A servo motor's pinion turns at up to 15,600 rpm, and this compound gear makes the first reduction. Measure from its underside, z up, in mm.

The pinion has 9 teeth, module 0.25, shift +0.4, at 8.875 from this gear's axis, z -0.3 to 1.5. The gear drives a 52-tooth wheel: module 0.3, shift -0.4, 9.6 away, z 1.5 to 3.2. Both are 20°. In a jam the loads are 3 N and 11.5 N.

It runs free on a fixed 1.5 steel pin and rests on a boss 4 across at z 0. Another gear on the same pin rests on top of it at z 3.7 and turns at a different speed. A fixed tower stands 8.05 from the axis. Greased, in a dry indoor case. 200,000 a year.

Speed is high and load small here, so the gear can be thin: a 62-tooth disc 1 mm thick, 15.8 mm over its teeth, which passes the tower by 0.15 mm. Its 12-tooth pinion stands on top.

The upper gear must not rub on tooth ends. The pinion's teeth therefore stop at z 3.5, and a plain ring 3 mm across carries on to 3.7.

Injection-moulded acetal runs on the greased steel pin without a bush. The bore is 1.54 mm, and 0.8 mm remains between it and the pinion's roots, more than a tooth's height. The pinion's shift of +0.4 matches the wheel it drives and keeps the standard centres.

A ring 0.2 mm deep in the underside sinks the gate scars. The boss, 4 mm across, bears inside it, on the flat round the bore. The pinion's upper tips are chamfered so that the next wheel slides into mesh.

CAD program (CadQuery, mm):

```python
"""First gear. Thin first wheel with its pinion upward, and a plain ring on top that the third gear rests on"""

from math import acos, cos, pi, radians, sin, tan
import cadquery as cq

LEAD_IN = 0.3


class Mesh:
    def __init__(self, module, pinion, wheel, face, shift, addendum, thinning):
        self.module, self.pinion, self.wheel, self.face = module, pinion, wheel, face
        self.shift, self.addendum, self.thinning = shift, addendum, thinning


MESH_1 = Mesh(0.25, 9, 62, 1, 0.4, 1, (0, 0.05))
MESH_2 = Mesh(0.3, 12, 52, 1.7, 0.4, 0.95, (0.03, 0.02))
PRESSURE_ANGLE, TIP_CLEARANCE = 20, 0.25


def pinion_tip_r(mesh):
    return mesh.module * (mesh.pinion / 2 + mesh.addendum + mesh.shift)


FACE_GAP = 0.5
PIN_D = 1.5
PIN_RUN = 0.04
BORE_D = PIN_D + PIN_RUN
THRUST_D = 3
ROOM = 0.2
GATE_RECESS = 0.2
GEAR_1_RECESS = (4.4, 12)
GEAR_1_H = MESH_1.face + MESH_2.face + 2 * FACE_GAP


def turned(points):
    """A half section (radius, height) about the upright axis."""
    return cq.Workplane("XZ").polyline(points).close()


def toothed(mesh, teeth, shift, thinning, phase, z):
    """An involute spur gear's outline; one arc, tangent to both flanks, rounds each root."""
    angle, pitch_r, step = radians(PRESSURE_ANGLE), mesh.module * teeth / 2, 2 * pi / teeth
    base_r, tip_r = pitch_r * cos(angle), pitch_r + mesh.module * (mesh.addendum + shift)
    root_r = pitch_r - mesh.module * (mesh.addendum + TIP_CLEARANCE - shift)

    def roll(r):
        return acos(min(base_r / r, 1))

    def half(r):
        return (pi / 2 + 2 * shift * tan(angle) - thinning / mesh.module) / teeth + tan(angle) - angle - tan(roll(r)) + roll(r)

    def root_below(r):
        gap = step / 2 - half(r)
        return r * (cos(gap) - sin(gap) * tan(pi / 4 - (roll(r) + gap) / 2))

    def at(r, turn):
        return r * cos(turn), r * sin(turn)

    form_r = min((root_r + mesh.module * k / 200 for k in range(200)), key=lambda r: abs(root_below(r) - root_r))
    radii = [form_r + (tip_r - form_r) * (k / 5) ** 1.5 for k in range(6)]
    outline = cq.Workplane("XY", origin=(0, 0, z)).moveTo(*at(form_r, phase * step - half(form_r)))
    for k in range(teeth):
        mid = (k + phase) * step
        outline = (
            outline.spline([at(r, mid - half(r)) for r in radii[1:]], includeCurrent=True)
            .threePointArc(at(tip_r, mid), at(tip_r, mid + half(tip_r)))
            .spline([at(r, mid + half(r)) for r in radii[-2::-1]], includeCurrent=True)
            .threePointArc(at(root_r, mid + step / 2), at(form_r, mid + step - half(form_r)))
        )
    return outline.close()


def pinion_section(mesh, z=0):
    return toothed(mesh, mesh.pinion, mesh.shift, mesh.thinning[0], 0, z)


def wheel_section(mesh, z=0):
    return toothed(mesh, mesh.wheel, -mesh.shift, mesh.thinning[1], 0 if mesh.pinion % 2 else 0.5, z)


def tip_chamfer(tip_r, end, inward):
    """The half section of what is cut from the tips of teeth or ribs at one end, so that they slide into place."""
    return turned([(tip_r - LEAD_IN, end), (tip_r + LEAD_IN, end), (tip_r + LEAD_IN, end + 2 * LEAD_IN * inward)])


def pin_bore(foot, top):
    """The half section of a gear's running bore, with a lead-in at the end that meets the pin."""
    r = BORE_D / 2
    return turned([(0, foot), (r + LEAD_IN, foot), (r, foot + LEAD_IN), (r, top), (0, top)])


face, teeth_top = MESH_1.face, GEAR_1_H - ROOM
recess = cq.Workplane("XY").circle(GEAR_1_RECESS[1] / 2).circle(GEAR_1_RECESS[0] / 2).extrude(GATE_RECESS)
gear = (
    wheel_section(MESH_1)
    .extrude(face)
    .union(pinion_section(MESH_2, face).extrude(teeth_top - face))
    .cut(tip_chamfer(pinion_tip_r(MESH_2), teeth_top, -1).revolve(360, (0, 0, 0), (0, 1, 0)))
    .union(cq.Workplane("XY").circle(THRUST_D / 2).extrude(GEAR_1_H))
    .cut(recess)
    .cut(pin_bore(0, GEAR_1_H).revolve(360, (0, 0, 0), (0, 1, 0)))
)

result = gear
```
